This axle joins the last gear of a robot vacuum cleaner to its drive wheel, both plastic, and passes 0.73 N m in both directions. Taking the outboard face of an 8 × 16 × 5 mm ball bearing as zero, the gear's hub fills the first 8.4 mm outboard and has a driving socket in the next 2.8 mm, a bush of 4 mm bore lies 11.8 to 15.8 mm outboard, the wheel's hub runs from 5 to 12.2 mm inboard, and a cap closes the space at 19.3 mm. The tyre's 12 N load acts 10.4 mm inboard; gear and wheel go on from opposite sides of the bearing, the wheel must come off for replacement, and 200,000 axles are made a year.

Plastic hubs need broad driving faces, so the axle has a hexagon for each. The gear drives the head, 10 mm across flats. The wheel's hexagon must pass through the bearing, so it is 7 mm across flats with its corners trimmed to 7.9 mm.

Both forms suit cold heading: the ends are extruded, the collar is upset and trimmed, and the M4 thread is rolled. Boron steel 23MnB4 heads easily and then hardens.

Under the wheel's load the bearing carries 12 × (7.9 + 16.3) / 16.3 = 18 N, so the journals need accuracy more than strength. Both are ground: 8.005 mm for a light press in the bearing, and 3.92 mm to run freely in the bush even if that sits slightly off line.

The wheel's hexagon ends 0.1 mm beyond the hub. The washer therefore seats on steel, and the nut's clamping doesn't fade as the plastic creeps.

CAD program (OpenSCAD, mm):

```openscad
/* Axle. z runs inboard, and the ball bearing's outboard face lies at z = -23.5. */

$fn = 96;

LEAD_IN = 0.3;
BEARING_BORE = 8;
BUSH_BORE = 4;
AXLE_D = BEARING_BORE + 0.005;  // k5 in the 688 bearing
TAIL_D = BUSH_BORE - 0.08;  // a free fit in the bush, which may sit a little off line
HEAD_AF = 10;
DRIVE_AF = 7;
DRIVE_D = 7.9;  // the drive hexagon's corners pass through the bearing
THREAD_D = 4;
TAIL_Z = -38.8;
HEAD_Z = [-34.7, -31.9];
DRIVE_Z = [-18.7, -11.2];
TIP_Z = -4.7;
eps = 0.01;  // overlap between neighbouring sections


// Round pin up from z = 0, with a lead-in at its lower end.
module pin(d, length) {
    rotate_extrude()
        polygon([
            [0, 0],
            [d / 2 - LEAD_IN, 0],
            [d / 2, LEAD_IN],
            [d / 2, length],
            [0, length]
        ]);
}

module hexagon(across_flats) {
    circle(d = across_flats / cos(30), $fn = 6);
}


union() {
    translate([0, 0, TAIL_Z])
        pin(TAIL_D, HEAD_Z[0] - TAIL_Z + eps);

    translate([0, 0, HEAD_Z[0]])
        linear_extrude(HEAD_Z[1] - HEAD_Z[0])
            hexagon(HEAD_AF);

    // seat of the 688 bearing
    translate([0, 0, HEAD_Z[1] - eps])
        cylinder(d = AXLE_D, h = DRIVE_Z[0] - HEAD_Z[1] + eps);

    translate([0, 0, DRIVE_Z[0] - eps])
        linear_extrude(DRIVE_Z[1] - DRIVE_Z[0] + eps)
            intersection() {
                hexagon(DRIVE_AF);
                circle(d = DRIVE_D);
            }

    // M4
    translate([0, 0, TIP_Z])
        mirror([0, 0, 1])
            pin(THREAD_D, TIP_Z - DRIVE_Z[1] + eps);
}
```
